Each drive wheel of a feed-pushing robot sits on a fixed axle, and a pair of these parts, one above and one below, grips that axle under the frame. The axle is 30 mm in diameter with two level flats 25 mm apart. From its axis, the frame's pad lies 26 mm up; it is 60 mm long along the axle and 100 mm wide. The pad has four M10 threads at 16 mm along and 28 mm across from the middle, and two 8 mm dowels that stand out 9 mm, 40 mm to each side. The dowels set the wheel's direction. The wheel's load of 2,300 N acts 170 mm out from the pad's middle, and its drive and brake twist the axle with up to 200 N m. Slurry splashes the joint. Yearly need: 800.

One shape serves above and below, which doubles the batch and leaves nothing to mix up. It is milled from flat bar of 17-4PH stainless steel to the pad's 60 x 100 mm and is 25.5 mm high. A slot 30.1 mm wide and 12 mm deep takes half the axle. Two slots make 24 mm against 25 mm over the flats, so a 1 mm gap stays open and the screws always grip. The flats carry the twist by form.

The wheel bends the joint with 2,300 x 0.17 = 391 N m. Four M10 screws at an assumed 20 kN each keep a 60 mm long face closed up to 80,000 x 0.06 / 6 = 800 N m.

The same screws decide the steel, because the lower half has no pad behind it. They pull with 40,000 N on each side, 28 mm from the middle, while the edges of the axle's flat bear 8.3 mm from it. That is 40,000 x 0.0197 = 788 N m on a section 60 mm wide and 13.5 mm thick, or 432 MPa. 304 yields at about 200 MPa, so a lower half of 304 bends for good and the gap can close. 17-4PH, bought aged to condition H1150, yields at 725 MPa, 1.7 times the stress, and stands slurry about as well as 304. The lower half's ends then spring up by about 0.2 mm, which leaves 0.8 mm of the gap. The steel costs more than 304, but it saves a backing bar under each axle. The upper half is of the same steel, so that the two stay interchangeable.

One dowel has a round 8 mm hole, milled in the same set-up as the slot so that the axle lines up with it. The other stands in a 12 x 8.04 mm slot, 10 mm deep, which takes up scatter in the dowels' distance.

The part in build123d (millimetres):

```python
"""Axle clamp. One half of the split block; its slot grips the axle's flats.
Drawn as the upper half: x runs along the axle, and z = 0 is the slotted face, 0.5 mm above the axle's axis.
Stainless steel 17-4PH, condition H1150: as the lower half, one of 304 would yield under the screws."""

from build123d import *

CLAMP_L = 60
CLAMP_W = 100
CLAMP_H = 25.5
CLAMP_GAP = 1
GUARD_T = 2
CLAMP_SCREWS = [(x, y) for x in (-16, 16) for y in (-28, 28)]
DOWEL_D = 8
CLAMP_DOWELS = [(0, -40), (0, 40)]
DOWEL_SLOT_L, DOWEL_SLOT_W, CLAMP_DOWEL_DEPTH = 12, 8.04, 10  # the second dowel of a pair stands in a slot, which takes up the scatter of their distance
AXLE_FLATS, AXLE_GRIP = 25, CLAMP_L + GUARD_T
AXLE_OUT = [(30, -AXLE_GRIP, 1), (30, 0), (33.4, 0), (34.98, 3), (34.98, 26), (42, 26), (42, 28), (76, 28, 0.5), (76, 38, 0.5), (29.96, 38), (29.96, 43, 0.5)]
CLAMP_SLOT_W, CLAMP_SLOT_H = AXLE_OUT[0][0] + 0.1, (AXLE_FLATS - CLAMP_GAP) / 2
CLEARANCE = {3: 3.4, 4: 4.5, 5: 5.5, 6: 6.6, 8: 9, 10: 11, 12: 13.5}
UP = (Align.CENTER, Align.CENTER, Align.MIN)

with BuildPart() as clamp:
    Box(CLAMP_L, CLAMP_W, CLAMP_H, align=UP)
    Box(CLAMP_L, CLAMP_SLOT_W, CLAMP_SLOT_H, align=UP, mode=Mode.SUBTRACT)
    with Locations(*CLAMP_SCREWS):
        Hole(CLEARANCE[10] / 2)
    with Locations(CLAMP_DOWELS[0]):
        Hole(DOWEL_D / 2)
    with BuildSketch(Plane.XY.offset(CLAMP_H)), Locations(CLAMP_DOWELS[1]):
        SlotOverall(DOWEL_SLOT_L, DOWEL_SLOT_W, rotation=90)
    extrude(amount=-CLAMP_DOWEL_DEPTH, mode=Mode.SUBTRACT)

result = clamp.part
```
